This part carries the shaft of a crawler's drive sprocket outside the hull, so that track pull does not reach the gearbox inside.

Distances run outward from the hull's outer face:
- The wall is 9 thick with a 70.3 hole. Behind it lies the gearbox face, with a recess 70 across and 5 deep and four M8 threads on a 100 circle. This part and the gearbox are both glued to the wall, which keeps water out of the hull.
- Shaft bearings, 25 x 52 x 15, stand at 2 to 17 and 102 to 117.
- A 32 x 52 x 7 shaft seal follows the outer bearing.
- The sprocket's hollow, 100 across, surrounds the space from 77 to 132, where its web begins.
- Track pull: up to 4.8 kN across the shaft, at 142.

Wet cement slurry, hosed daily. Yearly need: 200.

The load hangs 142 out from the wall, so the body is a stiff tube on a broad flange. It is 126 long, which leaves 6 to the sprocket's web, and 68 across inside the 100 hollow.

Just outside the flange the section is 68 over 52. The bending stress is 4,800 x 130 / 20,300 = 31 MPa, low for 6061-T6.

Two 51.98 seats hold the bearings with a light press. A 45 bore between them leaves shoulders at 17 and 102. The outer seat runs on to the end and also takes the seal.

The flange is 118 across and 12 thick with four 9 mm holes, so the M8 screws pass through the wall into the gearbox and clamp both. A 69.9 spigot, 13 long, enters the gearbox recess by 4 and lines up the two axes.

All of it is round, so it is turned from bar, drilled and anodised, then coated with epoxy outside.

Anodising alone doesn't withstand the slurry: the film lasts up to about pH 8.5, and wet cement has 12 to 13. So the outside has a coat of two-part epoxy about 0.08 thick, from the flange's rim over the end face and the chamfer at the mouth of the bore. It leaves 5.9 to the sprocket's web. The film under it is left unsealed, so that the epoxy grips, and the flange's sharp edges are broken by 0.3, so that it doesn't run thin there.

The bores, the spigot, the flange's wall side and the seats of the screw heads are masked, to keep the fits and the screws' clamping. The seal is pressed in to 125, where the chamfer begins, so no bare bore lies outside it. Once the screws are tight, the same epoxy is brushed round their heads to cover the bare rings.

The model, in OpenSCAD:

```openscad
// Sprocket housing.

$fn = 192;

eps = 0.01;
CLEAR_8 = 9;  // ISO 273 medium
BORE_FIT = 0.02;
TRACK_Y = 335;
FRAME_GAP = 32;
HULL_Y = 193;
HULL_T = 3;
DOUBLER_T = 6;
GEARBOX_PCD = 100;
GEARBOX_RECESS = 70;
HOUSING_L = TRACK_Y - FRAME_GAP / 2 - HULL_Y;
HOUSING_PILOT = HULL_T + DOUBLER_T + 4;
HOUSING_FLANGE = 12;
HOUSING_SEATS = [17, 102];

pilot_d = GEARBOX_RECESS - 0.1;
flange_d = 118;
barrel_d = 68;
seat_d = 52 - BORE_FIT;  // 6205 seats
bore_d = 45;
edge = 0.5;       // chamfer at both ends of the outside
bore_edge = 1;    // chamfer at both mouths of the bore

// Anodised, then coated outside with 0.08 of epoxy, from the flange's rim to the chamfer at the mouth; bores, spigot, wall side and screw seats are masked
// The coat isn't drawn, and the flange's edges, broken by 0.3 before coating, are drawn square
HOUSING_OUT = [  // rising [diameter, z] points
    [pilot_d - 2 * edge, -HOUSING_PILOT],
    [pilot_d, -HOUSING_PILOT + edge],
    [pilot_d, 0],
    [flange_d, 0],
    [flange_d, HOUSING_FLANGE],
    [barrel_d, HOUSING_FLANGE],
    [barrel_d, HOUSING_L - edge],
    [barrel_d - 2 * edge, HOUSING_L]
];
HOUSING_IN = [
    [seat_d + 2 * bore_edge, -HOUSING_PILOT],
    [seat_d, -HOUSING_PILOT + bore_edge],
    [seat_d, HOUSING_SEATS[0]],
    [bore_d, HOUSING_SEATS[0]],
    [bore_d, HOUSING_SEATS[1]],
    [seat_d, HOUSING_SEATS[1]],
    [seat_d, HOUSING_L - bore_edge],
    [seat_d + 2 * bore_edge, HOUSING_L]
];

module bolt_circle(d, count = 4, start = 45) {
    for (k = [0 : count - 1])
        rotate([0, 0, start + 360 * k / count])
            translate([d / 2, 0, 0])
                children();
}

// A body of revolution about z from rising [diameter, z] points
module lathe(outside, inside) {
    points = concat(outside, [for (i = [len(inside) - 1 : -1 : 0]) inside[i]]);
    rotate_extrude()
        polygon([for (p = points) [p[0] / 2, p[1]]]);
}

module sprocket_housing() {
    difference() {
        lathe(HOUSING_OUT, HOUSING_IN);
        bolt_circle(GEARBOX_PCD)
            translate([0, 0, -eps])
                cylinder(d = CLEAR_8, h = HOUSING_FLANGE + 2 * eps);
    }
}

sprocket_housing();
```
